- In a row prepared for two later 250 A breakers, this strap feeds an outer phase. The same piece, given a half turn about the row's middle, must serve the opposite phase.
- Datum: front face of the upright bars, at the row's middle on phase B; x right, y up, z forward.
- Phase A bar: x -126.6 to -76.6, M6 threads at x -92.1 and -111.1, y 47.6.
- Cross link to the breakers: underside at z 47.5, 7 mm holes at x -15 and -35, y 35. Its screws come from the front.
- An insulating bed has an opening from x -64 to -4 and y 26.3 to 55.7, at z 42.5 to 45.5.
- Phase B bar: x -25 to 25; keep 25.4 mm of air to it.
- Up to 400 A, the main breaker's rating. Copper above 1.55 A/mm² needs a heating test.
- Two per section, 2,000 a year.

The threads in the bar lie 12.6 mm higher than the link's holes. Instead of a sideways bend, I make the strap 28 mm wide, from y 27 to 55, and set its holes off centre. The link's holes then lie 8 mm from one edge and the bar's 7.4 mm from the other. Two plain bends are enough, and the strap still passes the bed's opening.

The riser stands 32 mm from the phase B bar, beyond the 25.4 asked. The pad is tapped M6 through its 6 mm, so the link's screws need no nuts behind it.

The plain section is 28 x 6 = 168 mm². At 400 A that is 2.4 A/mm², so heating is to be tested.

2,000 a year don't pay for a hardened die. The strap is bent from flat copper bar, drilled and tapped in a jig, and tinned for its joints.

The part in build123d (millimetres):

```python
"""Spare outer strap."""

from math import atan2, cos, degrees, radians, sin
from build123d import *

STEP = 31.75  # the 1.25 in grid of rails, bars and plates
TAP, CLEAR = 6, 7
BUS_Y = 157.5
STRAP_HOLE_X = (92.1, 111.1)  # the inner one 3.625 in from phase B
HEAVY_T, HEAVY_R = 6, 7.5  # the strap's thickness and inside bend radius
SPARE_POLE = 35
SPARE_PAD_Y = 104
SPARE_STRAP_W, SPARE_STRAP_Y, SPARE_STRAP_X, SPARE_LINK_SCREWS = 28, 41, (122, 60, 5), (15, 35)
SPARE_FOOT_Y = 1.5 * STEP


def polar(origin, radius, angle):
    return origin[0] + radius * cos(radians(angle)), origin[1] + radius * sin(radians(angle))


def bearing(a, b):
    return degrees(atan2(b[1] - a[1], b[0] - a[0]))


SIDES = (-1, 1)


def fold(plane, line, t, r, length):
    """Adds a sheet of thickness t, bent along its middle line with inside radius r, centred on the plane."""
    ways = [bearing(a, b) for a, b in zip(line, line[1:])]
    turns = [0, *((b - a + 180) % 360 - 180 for a, b in zip(ways, ways[1:])), 0]
    faces = {s: [polar(p, s * t / 2 / cos(radians(turn / 2)), way + turn / 2 + 90) for p, way, turn in zip(line, [ways[0], *ways], turns)] for s in SIDES}
    with BuildSketch(plane) as section:
        Polygon(*faces[-1], *faces[1][::-1], align=None)
        for s in SIDES:
            for corner, turn in zip(faces[s], turns):
                if turn:
                    fillet(section.vertices().sort_by_distance(corner)[0], r if s * turn > 0 else r + t)
    extrude(section.sketch, amount=length / 2, both=True)


def pierce(plane, spots, d, reach=8):
    """Cuts round holes, to this reach on both sides of the plane."""
    with Locations(*[plane.location * Pos(*spot) for spot in spots]):
        Cylinder(d / 2, 2 * reach, mode=Mode.SUBTRACT)


h, high = HEAVY_T / 2, BUS_Y - SPARE_PAD_Y - HEAVY_T
foot, riser, pad = SPARE_STRAP_X
with BuildPart() as strap:
    fold(Plane.XZ.offset(-SPARE_STRAP_Y), [(-foot, h), (-riser, h), (-riser, high - h), (-pad, high - h)], HEAVY_T, HEAVY_R, SPARE_STRAP_W)
    pierce(Plane.XY, [(-x, SPARE_FOOT_Y) for x in STRAP_HOLE_X], CLEAR)
    pierce(Plane.XY.offset(high), [(-x, SPARE_POLE) for x in SPARE_LINK_SCREWS], TAP)

result = strap.part
```
